Close the pawl's bore, carry its spring and let its pull stem through. Datum is the face of the boss on the housing, depths inward.

The boss is tapped M12 x 1, 10.5 mm deep. A keyway breaks through the thread and reaches 6.9 mm from the axis at the face, so a 12 x 18 x 1.5 copper ring goes under you to cover it. The pawl's shoulder, 8.75 mm in diameter, rests at 10.3 and must be stopped after 1.3 mm of lift. Its 6.96 mm tail reaches up to 6.85 and needs guiding. The spring on that tail is 6.8 mm outside, 13 mm free, 2.7 N/mm, and should press with about 14 N. The stem is 5 mm thick and carries an O-ring of 1 mm cord in a 3.5 mm groove.

Salt spray outside, grease inside. 60,000 a year, screwed in by hand tools.

Two depths settle the inside. The shank has to end at 9 mm to stop the pawl after 1.3 mm, so it is 10.5 mm long, 1.5 mm of it passing the copper ring. For 14 N the spring must be 7.85 mm long, which puts the floor of the bore 1 mm above the boss's face.

That bore is 7.2 mm in diameter. It holds the spring and guides the pawl's tail, and leaves a 2.4 mm wall under the M12 x 1 crests.

The floor is 4.5 mm thick, long enough for the O-ring to travel in. The stem's hole is 5.1 mm, which squeezes the cord by 20%, and a 0.5 mm chamfer at its mouth leads the ring in.

A hexagon, 17 mm across flats and 4 mm high, presses on the copper ring. C10C is cold formed hollow, the thread rolled, the hole drilled and reamed, and the piece zinc plated.

The model, in CadQuery:

```python
"""Cap. z = 0 is the hexagon's underside, 1.5 mm above the boss's face; z points outward."""

import math

import cadquery as cq

LEAD_IN = 0.5
CAP_THREAD = 12
CAP_IN = 9
CAP_AF = 17
CAP_HEAD = 4
CAP_BORE = 7.2
CAP_FLOOR = 4.5
STEM_HOLE = 5.1
GASKET_T = 1.5
CAP_SHANK = CAP_IN + GASKET_T


def hexagon_head(af, height):
    """A hexagon head on z = 0, its top corners chamfered."""
    envelope = (
        cq.Workplane("XZ")
        .polyline([(0, 0), (af * 0.6, 0), (af * 0.6, height - af * 0.05), (af * 0.49, height), (0, height)])
        .close()
        .revolve(360, (0, 0, 0), (0, 1, 0))
    )
    return (
        cq.Workplane("XY")
        .polygon(6, af / math.cos(math.radians(30)))
        .extrude(height)
        .intersect(envelope)
    )


cap = (
    hexagon_head(CAP_AF, CAP_HEAD)
    .union(cq.Workplane("XY").circle(CAP_THREAD / 2).extrude(-CAP_SHANK))
    .faces("<Z")
    .workplane(origin=(0, 0, 0))
    .hole(CAP_BORE, CAP_SHANK + CAP_HEAD - CAP_FLOOR)
    .faces(">Z")
    .workplane(origin=(0, 0, 0))
    .cskHole(STEM_HOLE, STEM_HOLE + 2 * LEAD_IN, 90)
)

result = cap
```
